Long cast covers close both sides of a robot's upper arm, over a belt drive on one side and cables on the other. Each needs a seal against dust, splashed water and grease, and one shape should fit both sides: 3,000 a year. The cover's outline is two circles joined by tangents. Take the centre of the larger, of 76 mm radius, as datum; the smaller, of 60.5 mm radius, lies 201 mm below. Cover and casting meet on a flat land 5 mm wide along this outline. Eight M4 screws stand at (0, 69), (±69, 0), (±61.5, −97), (±55, −183) and (0, −254.5) mm, each in a local boss, which on the casting is 8.4 mm across on the belt side and 10 mm on the cable side. Tightened to 1.2 N m, the screws draw the cover to 0.8 mm from the casting; only the gasket stops it. The space inside belongs to the belt and cables.

The screws stand about 7 mm inside the outline, while the land is only 5 mm wide. A plain 5 mm strip would therefore miss most of each screw hole, and a strip broad enough to hold them all would reach into the room of belt and cables for its whole length.

I keep the strip at 5 mm, matching the land, and add a round-ended lobe 10 mm wide at each screw. The lobe leaves 2.75 mm of rubber round a 4.5 mm hole; the 8.4 mm bosses clamp about 2 mm of it. The finished gasket is 337.5 mm long and 152 mm wide. It is symmetrical about its long axis, so the same piece can be turned over for the other side of the arm.

It is 1 mm nitrile of 40 Shore A, for the grease, squeezed by a fifth in the 0.8 mm gap. Harder sheet would hold the cover further off. A steel-rule die suits the flat shape with its eight holes.

The part in CadQuery (millimetres):

```python
"""Elbow gasket. Y points up; the origin lies 450 below the centre of the larger circle, the brief's datum."""

import math
import cadquery as cq

UPPER_ARM = 450
GASKET = 1
CLEAR = {3: 3.4, 4: 4.5, 5: 5.5, 6: 6.6, 8: 9, 10: 11}
EAR_Z = 249
EAR = [(0, EAR_Z, 60.5), (0, UPPER_ARM, 76)]
EAR_SCREWS = [(0, 519), (0, 195.5), *((s * x, z) for s in (1, -1) for x, z in ((69, 450), (61.5, 353), (55, 267)))]
COVER_RIM = 5

# The straight sides lean outwards by this angle; each screw's strip leaves square to the nearest edge
LEAN = math.asin((EAR[1][2] - EAR[0][2]) / (UPPER_ARM - EAR_Z))
SIDE = math.degrees(LEAN)
TO_RIM = [90, -90, 0, -SIDE, -SIDE, 180, 180 + SIDE, 180 + SIDE]


def outline(inset=0):
    """The two circles of the ear and the tangents round them, anticlockwise."""
    (_, low, r), (_, high, R) = EAR
    r, R = r - inset, R - inset
    c, s = math.cos(LEAN), math.sin(LEAN)
    return (
        cq.Workplane("XY")
        .moveTo(r * c, low - r * s)
        .lineTo(R * c, high - R * s)
        .threePointArc((0, high + R), (-R * c, high - R * s))
        .lineTo(-r * c, low - r * s)
        .threePointArc((0, low - r), (r * c, low - r * s))
        .close()
    )


def to_rim(point, angle, r, reach=20):
    """A round-ended strip from a point out through the nearest edge of an outline."""
    x = point[0] + reach / 2 * math.cos(math.radians(angle))
    y = point[1] + reach / 2 * math.sin(math.radians(angle))
    return cq.Workplane("XY").center(x, y).slot2D(reach + 2 * r, 2 * r, angle).extrude(GASKET)


window = outline(COVER_RIM).extrude(GASKET)
for p, angle in zip(EAR_SCREWS, TO_RIM):
    window = window.cut(to_rim(p, angle, 5))

# Drawn as cut; the cover squeezes it by a fifth
result = (
    outline()
    .pushPoints(EAR_SCREWS)
    .circle(CLEAR[4] / 2)
    .extrude(GASKET)
    .cut(window)
)
```
